At each end of a board-placing machine the conveyor sticks out through a flat end panel and needs a cover. Measured from the panel's outer face, the machine's centre line and the floor, the conveyor rails reach 68 mm out, within 243 mm of centre and between 854 and 914 mm high. Boards up to 460 mm wide pass along the centre line with their undersides at 900 mm; parts stand up to 30 mm above and hang up to 25 mm below. Four posts, 22 mm in diameter, stand between panel and cover at 295 mm either side of centre, 770 and 885 mm high. They are bonded to the cover's inside face and hold it by screws from behind the panel, so the cover needs no holes for fixing. The cover may reach 85 mm out, and the panel is flat from 738 mm upward. It sees only knocks from hands and boards, in a factory hall; 600 are needed a year.

This is a large, shallow shell with almost no load, so I thermoform it from ABS. At 600 a year an injection tool of this size wouldn't pay.

It is 75 mm deep with a 3.5 mm wall. The inside face therefore lies at 71.5 mm, 3.5 mm clear of the rails. The outline is 694 mm wide and runs from 742 to 1,046 mm high, which takes in all four posts. Its top corners slope.

Forming asks for 1.2° of draft, 20 mm corners in the outline and a 12 mm radius round the closed end, so that the sheet isn't drawn too thin there.

The board opening is cut after forming. At 480 × 100 mm it leaves 10 mm at each side of the widest board, 40 mm below the pass line and 60 mm above. Its corners have an 8 mm radius, which a router leaves and which doesn't start cracks.

CAD program (build123d, mm):

```python
"""Conveyor bulge."""

import functools
import math
from build123d import *

DRAFT = 1.2
BULGE = ((-347, 742), (347, 742), (347, 972), (227, 1046), (-227, 1046), (-347, 972))
BULGE_OUT, BULGE_WALL = 75, 3.5
BOARD_DOOR = (480, 100, 910)  # width, height and middle of the board opening
LEFT = Vector(-1, 0, 0)
CUT = Mode.SUBTRACT


def polygon(points, r=0.0, plane=Plane.XY):
    with BuildSketch(plane) as sketch:
        corners = list(points)
        turning = sum(a[0] * b[1] - a[1] * b[0] for a, b in zip(corners, corners[1:] + corners[:1]))
        Polygon(*(corners if turning > 0 else corners[::-1]), align=None)
        if r:
            fillet(sketch.vertices(), r)
    return sketch.sketch


def rectangle(u, v, r=0.0, plane=Plane.XY):
    return polygon([(u[0], v[0]), (u[1], v[0]), (u[1], v[1]), (u[0], v[1])], r, plane)


def drafted(section, depth, r):
    """A formed shape: drawn from its section toward -X with draft, and rounded at the closed end."""
    with BuildPart() as shape:
        extrude(section, depth, dir=LEFT, taper=DRAFT)
        fillet(shape.faces().sort_by(Axis.X)[0].edges(), r)
    return shape.part


@functools.cache
def bulge_body(wall=0.0, past=0.0):
    with BuildSketch(Plane.YZ.offset(past)) as section:
        add(polygon(BULGE, 20))
        if wall:
            offset(amount=past * math.tan(math.radians(DRAFT)) - wall)
    return drafted(section.sketch, BULGE_OUT - wall + past, 12 - wall)


def board_door():
    w, h, z = BOARD_DOOR
    return rectangle((-w / 2, w / 2), (z - h / 2, z + h / 2), 8, Plane.YZ.offset(-BULGE_OUT - 1))


with BuildPart() as bulge:
    add(bulge_body())
    add(bulge_body(BULGE_WALL, 2), mode=CUT)
    extrude(board_door(), 2 * BULGE_WALL, mode=CUT)

result = bulge.part
```
